The body of an arm joint, 200 a year, is a barrel with a neck at right angles. Measure from where their axes cross.

Below: a Ø110 reducer enters at the open end, 62 mm down. Its motor flange seats 14 mm down, held by 12 M4 screws on Ø102 that reach 9 mm further. The Ø91 motor continues upward. A row of 5 mm cable plugs must pass beside it and out of the neck. A greased seal ring on the joint's output turns against the open end's face, from Ø114.4 outward.

Neck: a tube flange seats at 68 mm, with a Ø88 × 3 spigot, 12 M4 screws on Ø101 reaching 6 mm in, and a Ø3 pin 6 mm in, on the same circle, midway between the two screws nearest the cap.

Above: a Ø118 cap sits on a plane that crosses the axis 39 mm up and rises 22° toward the neck. Four M3 screws on Ø103, at 45° to the neck, have seats 51.0 mm up on the neck side and 21.6 mm opposite.

Load: 240 Nm about the barrel's axis. Stay within 65 mm of the axes.

A hollow tee with inner bosses suits casting. At 200 a year a sand pattern is cheap enough, where a die would not be. A356 casts well and takes threads. One core forms the inside; the seats, the open end's face, neck face and cap face are then milled, and the outside is painted.

Walls are 4 mm. In the neck, 240 Nm gives about 6 MPa, so castability sets the wall. A 5 mm blend joins neck and barrel.

The motor's seat is an inner ring 10 mm deep, enough for the screws' 9 mm. Above it the barrel opens to Ø110, which leaves 9.5 mm beside the motor for the 5 mm plugs.

The neck ends in a wall 13 mm thick, so its blind M4 holes do not break through. At 240 Nm the most loaded of the 12 screws pulls 2 × 240 / (12 × 0.0505) = 790 N. Four pillars, merged into the wall, carry the cap's screws.

The model, in FreeCAD:

```python
"""Arm housing."""

import FreeCAD as App
import Part
from FreeCAD import Vector
from math import cos, radians, sin, tan

LEAD_IN = 0.5  # chamfer on seats, spigots and bores
PITCH = {2: 0.4, 2.5: 0.45, 3: 0.5, 4: 0.7, 5: 0.8, 6: 1, 8: 1.25}
PIN_D = 3
PIN_DEPTH = 6
CAP_SLOPE = 22

r, wall, mouth, blend, parting = 59, 4, 62, 5, 39
cap_screw, cap_screws = 3, (45, 135, 225, 315)
boss_r, boss = 51.5, 4.4
neck_bore = 44
gear_r = 55
gear_screw, gear_screw_r, gear_screws = 4, 51, 12
shoulder = (-14, -4)
can_r = 45.5

FLANGE_FACE = 68
FLANGE_PILOT = 3
FLANGE_SCREW_R = 50.5
FLANGE_SCREWS = 12

ORIGIN = Vector(0, 0, 0)
X = Vector(1, 0, 0)
Z = Vector(0, 0, 1)


def circle_of(shape, axis, count, start=0):
    return [shape.rotated(ORIGIN, axis, start + 360 * k / count) for k in range(count)]


def blind_hole(d, depth, at, into):
    """A blind tapped hole, with its core drilled deeper than the thread."""
    pitch = PITCH[d]
    core, drilled = d / 2 - pitch / 2, depth + 2 * pitch
    thread = Part.makeCylinder(d / 2, depth, at, into)
    drill = Part.makeCylinder(core, drilled - depth, at + into * depth, into)
    tip = Part.makeCone(core, 0, 0.6 * core, at + into * drilled, into)
    return thread.multiFuse([drill, tip])


def parting_z(x):
    """Height of the slanted plane on which the cap sits, highest over the neck."""
    return parting + x * tan(radians(CAP_SLOPE))


def boss_tops():
    """The flat seats of the cap's pillars, just under the slanted plane."""
    tops = []
    for angle in cap_screws:
        x, y = boss_r * cos(radians(angle)), boss_r * sin(radians(angle))
        tops.append(Vector(x, y, round(parting_z(x - boss - 1) - 0.5, 1)))
    return tops


def housing_skin(low, high, reach):
    """Barrel and neck, blended into a tee."""
    # the barrel's seam faces away from the neck
    barrel = Part.makeCylinder(r, high - low, Vector(0, 0, low)).rotated(ORIGIN, Z, 180)
    neck = Part.makeCylinder(r - 0.6, reach, ORIGIN, X)
    skin = barrel.fuse(neck).removeSplitter()
    joint = [e for e in skin.Edges if not isinstance(e.Curve, (Part.Line, Part.Circle))]
    return skin.makeFillet(blend, joint)


def housing_room(low, high, reach):
    """The hollow of a housing."""
    inner, neck_wall = r - wall, FLANGE_FACE - 13
    chamber = Part.makeCylinder(inner - 0.6, neck_wall, ORIGIN, X)
    bore = Part.makeCylinder(neck_bore - 2, reach, ORIGIN, X)
    # the seam lies at the side, clear of the line where chamber and barrel touch
    room = chamber.fuse(bore).removeSplitter().rotated(ORIGIN, X, -90)
    room = room.cut(Part.makeCylinder(r, r, Vector(0, 0, shoulder[1] - r)))

    gear = Part.makeCylinder(gear_r, shoulder[0] - low, Vector(0, 0, low))
    can = Part.makeCylinder(can_r + 0.3, shoulder[1] - shoulder[0], Vector(0, 0, shoulder[0]))
    upper = Part.makeCylinder(inner, high - shoulder[1], Vector(0, 0, shoulder[1]))
    room = room.fuse(gear.multiFuse([can, upper])).removeSplitter()

    # pillars for the cap screws, rounded on the inside and run out into the wall
    arc = Part.Arc(Vector(boss_r, boss, 0), Vector(boss_r - boss, 0, 0), Vector(boss_r, -boss, 0))
    sides = Part.makePolygon([
        Vector(boss_r, -boss, 0),
        Vector(boss_r + r, -boss, 0),
        Vector(boss_r + r, boss, 0),
        Vector(boss_r, boss, 0),
    ])
    pillar = Part.Face(Part.Wire([arc.toShape()] + sides.Edges)).extrude(Vector(0, 0, 14))
    for angle, top in zip(cap_screws, boss_tops()):
        room = room.cut(pillar.rotated(ORIGIN, Z, angle).translated(Vector(0, 0, top.z - 12)))
    return room


def housing_holes():
    screw = Part.makeCylinder(gear_screw / 2, shoulder[1] - shoulder[0], Vector(gear_screw_r, 0, shoulder[0]))
    holes = circle_of(screw, Z, gear_screws, 180 / gear_screws)
    return holes + [blind_hole(cap_screw, 7, top, -Z) for top in boss_tops()]


def neck_holes():
    at = Vector(FLANGE_FACE, 0, FLANGE_SCREW_R)
    holes = circle_of(blind_hole(4, 7.5, at, -X), X, FLANGE_SCREWS, 15)
    return holes + [Part.makeCylinder(PIN_D / 2, PIN_DEPTH + 1, at, -X)]


end = FLANGE_FACE

# trimmed at the mouth, the flange face and the slanted plane
envelope = Part.Face(Part.makePolygon([
    Vector(-2 * r, -2 * r, -mouth),
    Vector(end, -2 * r, -mouth),
    Vector(end, -2 * r, parting_z(end)),
    Vector(-2 * r, -2 * r, parting_z(-2 * r)),
    Vector(-2 * r, -2 * r, -mouth),
])).extrude(Vector(0, 4 * r, 0))
tee = housing_skin(-mouth - 10, 2 * r, end + 10).common(envelope)

tee = tee.cut(Part.makeCylinder(neck_bore, FLANGE_PILOT + 1, Vector(end - FLANGE_PILOT - 1, 0, 0), X))
tee = tee.cut(housing_room(-mouth, 2 * r, end))
tee = tee.cut(Part.makeCone(gear_r + LEAD_IN, gear_r - LEAD_IN, 2 * LEAD_IN, Vector(0, 0, -mouth)))
for top in boss_tops():
    tee = tee.cut(Part.makeCylinder(boss + 0.5, 20, top))
for hole in housing_holes() + neck_holes():
    tee = tee.cut(hole)

result = tee.removeSplitter()
Part.show(result)
```
